- A removable lid for a service opening of 685 x 260 mm in the skin of an outdoor vehicle.
- From the opening's centre: four M6 screws at ±362.5 and ±150 mm. Each has a shoulder 12 mm in diameter and 4.6 mm long that stands on the skin, and a 24 mm head with a sealing washer.
- A foam frame, 761 x 336 mm outside and 10 mm wide, lies between skin and lid. It works at a gap of 2.6 mm.
- Two ribs, 671 x 25 x 3 mm, are welded to its inner face at ±115 mm and hold it straight.
- One person takes it off by hand. Rain and hosing.
- We need 90 a year.

The screw's shoulder is 4.6 mm long and the foam wants 2.6 mm, so the lid has to be 2 mm thick. A sheet that thin would bow between screws 725 mm apart and let the foam go slack, but the two ribs take care of that. It can stay flat, without folded edges.

It is laser-cut from S235, which welds easily to the ribs, and painted. At 765 x 340 mm it covers the foam with 2 mm to spare all round. The corners have a 10 mm radius, so they don't catch hands or clothes.

The four holes are 13.5 mm, to pass over the 12 mm shoulders. Their 0.75 mm of play all round takes up the scatter between lid and skin, and the 24 mm heads still cover them.

CAD program (FreeCAD, mm):

```python
"""Wide hatch."""

import FreeCAD as App
import Part
from FreeCAD import Vector

CLEAR = {3: 3.4, 4: 4.5, 5: 5.5, 6: 6.6, 8: 9, 10: 11, 12: 13.5, 16: 17.5, 20: 22, 24: 26}  # ISO 273 clearance holes
HATCH_RIM = 20
HATCH_T = 2
GASKET_T = 4
GASKET_W = 10
HATCH_SHOULDER = 12
HATCHES = {"Narrow": (335, 300), "Side": (465, 300), "Wide": (725, 300), "Centre": (280, 380)}  # between the screws


def corners(size, at=(0, 0)):
    return [(at[0] + i * size[0] / 2, at[1] + j * size[1] / 2) for i in (-1, 1) for j in (-1, 1)]


def rounded_plate(size, t, r, at=(0, 0)):
    """Plate centred on a point, with rounded corners."""
    plate = Part.makeBox(size[0], size[1], t, Vector(at[0] - size[0] / 2, at[1] - size[1] / 2, 0))
    upright = [e for e in plate.Edges if e.BoundBox.ZLength > t / 2]
    return plate.makeFillet(r, upright)


def round_holes(sheet, points, d, t):
    """Holes through the sheet."""
    return sheet.cut([Part.makeCylinder(d / 2, t, Vector(x, y, 0)) for x, y in points])


def windows(sheet, points, size, t, r=6):
    """Rounded openings through the sheet."""
    return sheet.cut([rounded_plate(size, t, r, p) for p in points])


kind = "Wide"
gasket = False

w, h = (size + 2 * HATCH_RIM - 4 * gasket for size in HATCHES[kind])
t = GASKET_T if gasket else HATCH_T
sheet = rounded_plate((w, h), t, 10)
if gasket:
    sheet = windows(sheet, [(0, 0)], (w - 2 * GASKET_W, h - 2 * GASKET_W), t, 4)
else:
    sheet = round_holes(sheet, corners(HATCHES[kind]), CLEAR[HATCH_SHOULDER], t)

result = sheet
Part.show(result)
```
